We need a lower cover for a micro servo, 500,000 a year. It closes the room under motor and board and helps to hold the lead. Take the middle of the seam as origin, Z up, in mm.

The case above measures 16.2 x 8.2 and has a rebate 0.25 inside its outline, 0.55 high. The motor, 4.0 across at X 4.0, ends at Z -3.1 and must not slip out downward. A board 6.8 wide rests with its underside at Z 0, from X -7.35 to 1.75, and must not drop.

Three 0.75 cores leave side by side through the -X wall at Z -2.8. A dovetailed tongue of the case, 2.8 wide outside, comes down on them to Z -2.5. A 0.8 screw arrives from above at (-7.1, -3.1), tip at -2.05. Two more enter from below at (7.1, ±3.1) and pull the case together. Nothing may reach below Z -6. Use is indoors, -10 to 50 °C.

The motor's end sets the depth. With a 0.55 mm floor and 3.8 mm of height the inside ends at Z -3.25, so the motor can move down 0.15 mm at most and needs no clip.

It is a plain open box, moulded in PA6 with 0.5 degrees of draft. A lip 0.25 mm thick and 0.5 high enters the case's rebate with 0.05 mm of play. It locates the cover and laps the seam, and is cut back at the screw columns and the lead.

Four ribs on the long walls end 0.1 mm under the board and keep it up.

The notch for the lead has its floor at Z -3.1. With the tongue at -2.5 that leaves 0.6 mm for 0.75 mm cores, so they are squeezed by 0.15. Its dovetail is wider inside and holds the tongue against an outward pull.

The upper screw taps a 0.62 mm pilot, 2.8 deep. The lower two pass through 0.95 mm holes.

CAD program (CadQuery, mm):

```python
"""Bottom cover."""

import math
import cadquery as cq

LENGTH, WIDTH, CORNER_R = 16.2, 8.2, 0.6
BOTTOM_H = 3.8
EDGE_R, FOOT_R = 0.2, 0.35
WALL, INNER_R, DRAFT = 0.55, 0.25, 0.5
LAP_T, LAP_H, LAP_LEAD_IN = 0.25, 0.5, 0.1  # lip of the bottom cover
RIB_T, RIB_OUT, RIB_XS = 0.5, 0.55, (-4.4, 0.6)  # ribs that hold the board
CLEAR = 0.1
END_PLAY = 0.1
LEAD_IN = 0.2
SCREW_INSET = 1.0
SCREW_X, SCREW_Y = LENGTH / 2 - SCREW_INSET, WIDTH / 2 - SCREW_INSET
UPPER_SCREW = (-SCREW_X, -SCREW_Y)
LOWER_SCREWS = [(SCREW_X, -SCREW_Y), (SCREW_X, SCREW_Y)]  # the second keeps the seams shut at the back
CASE_SCREWS = [UPPER_SCREW, *LOWER_SCREWS]
CASE_CLEAR, CASE_PILOT, PILOT_DEPTH, COLUMN_R = 0.95, 0.62, 2.8, 0.9
WIRE_D, LEAD_Z = 0.75, 1.0
LEAD_SLOT_W, LEAD_PINCH, DOVETAIL, TONGUE_LEAD_IN = 2.9, 0.15, 60, 0.25


def plan(inset=0.0):
    """The outline of the case, set in all round."""
    return (
        cq.Sketch()
        .rect(LENGTH - 2 * inset, WIDTH - 2 * inset)
        .vertices()
        .fillet(max(CORNER_R - inset, INNER_R))
        .reset()
    )


def corner(screw, radius):
    """A round about a case screw, run out through both walls of its corner."""
    x, y = (at + math.copysign(radius, at) for at in screw)
    column = cq.Sketch().rect(4 * radius, 4 * radius).vertices().fillet(radius).reset()
    return column.moved(cq.Location((x, y, 0)))


def board_ribs():
    spread = 2 * BOTTOM_H * math.tan(math.radians(DRAFT))
    rib = (
        cq.Workplane("XY")
        .rect(RIB_T, 2 * RIB_OUT)
        .workplane(offset=-BOTTOM_H)
        .rect(RIB_T + spread, 2 * RIB_OUT + spread)
        .loft(ruled=True)
        .val()
    )
    return (
        cq.Workplane("XY", origin=(0, 0, -END_PLAY))
        .pushPoints([(x, side * (WIDTH / 2 - WALL)) for x in RIB_XS for side in (1, -1)])
        .eachpoint(lambda loc: rib.moved(loc))
    )


def bottom_cover_skin():
    """The outside of the bottom cover, solid. Z = 0 is the lower seam."""
    return (
        cq.Workplane("XY")
        .placeSketch(plan())
        .extrude(-BOTTOM_H, taper=DRAFT)
        .faces("<Z")
        .edges()
        .fillet(FOOT_R)
    )


room = (
    cq.Workplane("XY")
    .placeSketch(plan(WALL))
    .extrude(-(BOTTOM_H - WALL), taper=DRAFT)
    .faces("<Z")
    .edges()
    .fillet(EDGE_R)
)

# Screw columns, and the ribs that keep the board up
for screw in CASE_SCREWS:
    room = room.cut(
        cq.Workplane("XY").placeSketch(corner(screw, COLUMN_R)).extrude(-BOTTOM_H, taper=-DRAFT)
    )
for rib in board_ribs().vals():
    room = room.cut(cq.Workplane(obj=rib))

# Lip, cut back at the screw columns and at the notch for the lead
notch_w = LEAD_SLOT_W + 2 * WALL / math.tan(math.radians(DOVETAIL))
lip = (
    cq.Workplane("XY")
    .placeSketch(plan(WALL - LAP_T))
    .extrude(LAP_H)
    .faces(">Z")
    .edges()
    .chamfer(LAP_LEAD_IN)
    .cut(cq.Workplane("XY").placeSketch(plan(WALL)).extrude(LAP_H))
)
for screw in CASE_SCREWS:
    lip = lip.cut(
        cq.Workplane("XY").placeSketch(corner(screw, COLUMN_R + 2 * CLEAR)).extrude(LAP_H)
    )
lip = lip.cut(
    cq.Workplane("XY")
    .center(-LENGTH / 2, 0)
    .rect(4 * WALL, notch_w + 2 * TONGUE_LEAD_IN)
    .extrude(LAP_H)
)

# Notch for the lead: a dovetail, so that a pull on the lead can't bend the tongue out
notch = (
    cq.Workplane("XY", origin=(-LENGTH / 2, 0, LEAD_Z - (WIRE_D - LEAD_PINCH) / 2 - BOTTOM_H))
    .polyline(
        [
            (0, -LEAD_SLOT_W / 2),
            (WALL, -notch_w / 2),
            (2 * WALL, -notch_w / 2),
            (2 * WALL, notch_w / 2),
            (WALL, notch_w / 2),
            (0, LEAD_SLOT_W / 2),
        ]
    )
    .close()
    .extrude(2 * BOTTOM_H)
)

cover = bottom_cover_skin().cut(room).union(lip).cut(notch)
cover = (
    cover.copyWorkplane(cq.Workplane("XY"))
    .pushPoints([UPPER_SCREW])
    .cskHole(CASE_PILOT, CASE_PILOT + 2 * LEAD_IN, 90, PILOT_DEPTH)
)
cover = cover.copyWorkplane(cq.Workplane("XY")).pushPoints(LOWER_SCREWS).hole(CASE_CLEAR)

result = cover
```
